The germanium lens of a thermal camera has to look straight out of a plastic box, unglazed, with its barrel sealed against spray and part of the camera's 1.2 W led outside; 2 are needed a year. Taking the outer face of the box's 2.4 mm front wall as datum, where the hole is 21.9 mm across and bevelled to 23.4 mm for a bead of sealant, the 12 mm barrel ends 0.6 mm in front of it, and a 16 mm mount behind the barrel ends 5 mm behind it. The clear lens is 7 mm across, with its edge 1 mm and its crown 1.8 mm in front of the datum; its picture's corner rays spread at 18 degrees, and a 12 × 1.5 mm O-ring goes on the barrel. Just behind the wall, a lip of the box's floor rises to 12.5 mm below the lens's axis.

One metal ring can seal, shade and cool the lens. I turn it from 6061-T6, which conducts heat well, and anodise it black against salt and stray reflections.

A 24 mm flange, 2.6 mm thick, bears behind the wall, so the hood cannot be pulled out. Sealant in the hole's bevel closes the 0.2 mm gap round the hood. A 25 mm flange would have no clearance over the floor's lip and could hold the box open; this one clears the lip by 0.5 mm and still laps the wall by 1 mm all round. Its back meets the camera's mount at 5 mm, and with thermal paste there and on the barrel it carries roughly half of the heat out.

The bore is 12.2 mm. At its rear a gland of 14.4 mm leaves 1.2 mm for the 1.5 mm cord, a 20% squeeze. The squeeze is radial, so the seal holds wherever the camera stands along its axis.

A thin ledge with an 8 mm opening stands 0.4 mm ahead of the barrel's rim and covers all but its inner 0.5 mm. From there the hood widens to 18.5 mm and stands 9 mm proud. The corner rays are only 6 mm off the axis at the mouth, so the mouth does not clip them; at the ledge's front they are 3.8 mm off, and pass inside its 4 mm radius.

A 7 mm opening would begin right at the edge of the 7 mm germanium, where it could chip it, and would trim up to 0.3 mm of the outermost rays. The 8 mm opening leaves 0.5 mm all round the lens and trims none.

The part in OpenSCAD (millimetres):

```openscad
// Lens hood. z = 0 is the front of the box. The core's barrel and mount bear on it with thermal paste, so it leads half of the core's 1.2 W outside.

$fn = 96;

LEAD_IN = 0.4;
BOX_WALL = 2.4;
LENS_D = 7;
HOOD_D = 21.5;
HOOD_PROUD = 9;
HOOD_MOUTH = 18.5;
HOOD_THROAT = 13;
HOOD_CONE = 5.5;
HOOD_FLANGE = 24;  // clears the lip of the box's floor by 0.5
HOOD_FLANGE_T = 2.6;
LEDGE_Z = 1;
LEDGE_T = 0.8;
LEDGE_BORE = LENS_D + 1;  // 0.5 clear of the bare germanium all round
BARREL_D = 12;
GLAND_D = 14.4;
GLAND_L = 2.4;

// A round piece from its half section: [diameter, height] pairs.
module turned(points) {
    rotate_extrude()
        polygon([for (p = points) [p[0] / 2, p[1]]]);
}

HOOD_BACK = -BOX_WALL - HOOD_FLANGE_T;
HOOD_BORE = BARREL_D + 0.2;

gland = HOOD_BACK + GLAND_L;

turned([
    [GLAND_D + 2 * LEAD_IN, HOOD_BACK],
    [HOOD_FLANGE, HOOD_BACK],
    [HOOD_FLANGE, -BOX_WALL],
    [HOOD_D, -BOX_WALL],
    [HOOD_D, HOOD_PROUD - LEAD_IN],
    [HOOD_D - 2 * LEAD_IN, HOOD_PROUD],
    [HOOD_MOUTH, HOOD_PROUD],
    [HOOD_THROAT, HOOD_PROUD - HOOD_CONE],
    [LEDGE_BORE, LEDGE_Z + LEDGE_T],
    [LEDGE_BORE, LEDGE_Z],
    [HOOD_BORE, LEDGE_Z],
    [HOOD_BORE, gland],
    [GLAND_D, gland],
    [GLAND_D, HOOD_BACK + LEAD_IN]
]);
```
